- Guides and seals the rod of a hydraulic pulling cylinder that balances a robot's arm.
- Rod: 40 mm, hard-chromed, 260 mm stroke.
- Cylinder head: a 56 mm bore, 21 mm long, open to the front. At its inner end, chamfered 0.6 mm, a shoulder widens to an oil room of 65 mm.
- Normal pressure reaches 152 bar, or about 170 at 55 °C; a disc bursts at 230.
- Seals to house: rod U-cup 40 × 50 × 7, wiper 40 × 50 × 5, O-ring 51 × 2.5 towards the head.
- In front of the head the rod's eye comes within 20 mm of its face, and a cover leaves a 60 mm hole.
- Sawdust outside, oil inside.
- 1,000 a year.

Oil pressure tries to push this piece out of the head, so it goes in from the oil side. A 61.5 mm flange, 6 mm thick, rests on the shoulder, and pressure only seats it harder. At 230 bar the push is 23 × 1,206 mm² = 28 kN; on the roughly 305 mm² left inside the chamfers that is about 90 MPa.

It is turned from phosphor bronze, which bears directly on the chromed rod and needs no separate bush. The body is 0.03 mm over the head's bore and is pressed in. The rod bore is 40.15 mm, so that play remains after pressing and over the chrome.

The U-cup sits in a closed groove 7.5 mm wide. The wiper has an open seat at the front end, where dirt arrives. The O-ring's groove lies within the head's bore. The body stands 13 mm out of the head, short of the rod eye.

CAD program (CadQuery, mm):

```python
"""Gland. z runs along the rod toward its eye; the head's shoulder lies at z = 404, its front face at z = 425."""

import cadquery as cq

PRESS = 0.03
EDGE = 0.5
BORE = 60
ROD_D = 40
GLAND_SEAL_Z = 408.6
GLAND_D = 56
CUP_GROOVE = 7.5
ROD_SEAL_Z = 424
WIPER_Z = 433

START, SHOULDER, END = 398, 404, WIPER_Z + 5
WIDTH = 3.2  # the O-ring's groove

collar = (BORE + 1.5) / 2
body = (GLAND_D + PRESS) / 2
floor = (GLAND_D - 4) / 2  # the 2.5 rings are squeezed 20%
bore = (ROD_D + 0.15) / 2
seat = (ROD_D + 10) / 2
z0, z1 = GLAND_SEAL_Z - WIDTH / 2, GLAND_SEAL_Z + WIDTH / 2

# (r, z) points of the stepped outside and bore, with every exposed corner chamfered
outside = [
    (collar - EDGE, START),
    (collar, START + EDGE),
    (collar, SHOULDER - EDGE),
    (collar - EDGE, SHOULDER),
    (body, SHOULDER),
    (body, z0 - EDGE),
    (body - EDGE, z0),
    (floor, z0),
    (floor, z1),
    (body - EDGE, z1),
    (body, z1 + EDGE),
    (body, END - EDGE),
    (body - EDGE, END),
]
inside = [
    (bore + EDGE, START),
    (bore, START + EDGE),
    (bore, WIPER_Z - EDGE),
    (bore + EDGE, WIPER_Z),
    (seat, WIPER_Z),
    (seat, END - EDGE),
    (seat + EDGE, END),
]

gland_groove = (
    cq.Workplane("XY", origin=(0, 0, ROD_SEAL_Z - CUP_GROOVE))
    .circle((ROD_D + 10) / 2)
    .extrude(CUP_GROOVE)
)

result = (
    cq.Workplane("XZ")
    .polyline(outside + inside[::-1])
    .close()
    .revolve(360, (0, 0, 0), (0, 1, 0))
    .cut(gland_groove)
)
```
